- Fast lower rotor of a flying toy ball, blowing downward at 16,100 rpm, clockwise from above. The motor gives 2.6 mN m.
- Datum: underside of the motor bell's floor, z = 0.
- Motor hub: 7.2 mm, knurled, from z = 0 to −4.5, then a ridge 0.15 mm high that keeps the propeller on. It goes on from below.
- A slower fan turns 5.2 mm above.
- A light hoop passes outside the tips, its inner edge at 36.2 mm radius at z = −2.7 and 35.7 mm at z = −4.3. It can flex in a knock.
- Must survive touching a finger or the hoop.
- 200,000 a year.

A tip radius of 34 mm uses most of the room and keeps about 2 mm from the hoop. Three blades have a pitch of 42 mm, which gives 14° at 26 mm radius; toward the hub the angle is held at 26°. The chord grows to 9 mm at 20 mm radius and falls to 5 mm at the tip.

PP bends on contact instead of splintering. Each blade weighs about 0.14 g, so at 16,100 rpm it pulls with some 7.7 N on a root of roughly 4 mm², under 2 MPa. Blades thin from 1.2 mm at the root to 0.75 mm.

The hub is 9.4 mm across and 4.5 mm long, to fit between floor and ridge. Its bore of 7.12 mm presses on the knurl, with a lead-in on the side that goes on first. Two mould plates part along the blades' edges, and the sprue enters the hub's free lower end.

The part in build123d (millimetres):

```python
"""Propeller, the way up it is fitted. Its z = 0 is the hub's lower end, 4.5 mm below the underside of the bell's floor."""

import functools
import math
from build123d import *

least_draft = 0.8
press_tight = 0.08  # metal pressed into PP
propeller_edges = (0.55, 0.28)
bell_hub_d = 7.2
propeller_blades, propeller_pitch, steepest = 3, 42, 26
propeller_hub_d, propeller_hub_h = 9.4, 4.5
# Radius, chord between the centres of the rounded edges, thickness. The edges add 0.4 mm to the chord
propeller_chords = [(3.6, 4, 1.2), (8, 5.9, 1.1), (14, 7.4, 0.9), (20, 8.6, 0.85), (26, 8.4, 0.8), (31, 6.8, 0.75), (34, 4.6, 0.75)]


def polar(r, angle):
    return r * math.cos(math.radians(angle)), r * math.sin(math.radians(angle))


def lean(height, angle=least_draft):
    """How far a drafted wall of that height leans."""
    return height * math.tan(math.radians(angle))


def turned(*points):
    """A body of revolution about Z, from the corners (radius, height) of its section."""
    with BuildPart() as body:
        with BuildSketch(Plane.XZ):
            Polygon(*points, align=None)
        revolve(axis=Axis.Z)
    return body.part


def pin(d, z0, z1, taper=0.0, mouth=0.0):
    """A round pin or hole from z0 to z1. It widens by the angle taper, and has a lead-in at z0."""
    way = math.copysign(1, z1 - z0)
    start = [(d / 2 + mouth, z0), (d / 2, z0 + way * mouth)] if mouth else [(d / 2, z0)]
    return turned((0, z0), *start, (d / 2 + lean(abs(z1 - z0), taper), z1), (0, z1))


def blade(rows, edges):
    """A blade along X, of a cambered aerofoil with a round nose and a thinner tail."""
    nose_r, tail_r = (edge / 2 for edge in edges)
    with BuildPart() as part:
        for x, lead_y, lead_z, trail_y, trail_z, camber, thick in rows:
            nose, tail = Vector(lead_y, lead_z), Vector(trail_y, trail_z)
            ahead = (nose - tail).normalized()
            up = Vector(-ahead.Y, ahead.X) * math.copysign(1, ahead.X)
            middle = (nose + tail) / 2 + Vector(0, camber)
            with BuildSketch(Plane.YZ.offset(x)):
                with BuildLine():
                    back, face = (ThreePointArc(tail + way * tail_r, middle + way * thick / 2, nose + way * nose_r) for way in (up, -up))
                    ThreePointArc(back @ 1, nose + ahead * nose_r, face @ 1)
                    ThreePointArc(back @ 0, tail - ahead * tail_r, face @ 0)
                make_face()
        loft()
    return part.part


def propeller_rows():
    rows = []
    for r, chord, thick in propeller_chords:
        across, rise = polar(chord / 2, min(math.degrees(math.atan(propeller_pitch / (2 * math.pi * r))), steepest))
        z = propeller_hub_h / 2
        rows.append((r, -across, z + rise, across, z - rise, 0.05 * chord, thick))
    return rows


@functools.cache
def make_propeller():
    with BuildPart() as propeller:
        add(pin(propeller_hub_d, 0, propeller_hub_h, -least_draft))
        one = blade(propeller_rows(), propeller_edges)
        with PolarLocations(0, propeller_blades):
            add(one)
        add(pin(bell_hub_d - press_tight, propeller_hub_h, 0, mouth=0.2), mode=Mode.SUBTRACT)
    return propeller.part


result = make_propeller()
```
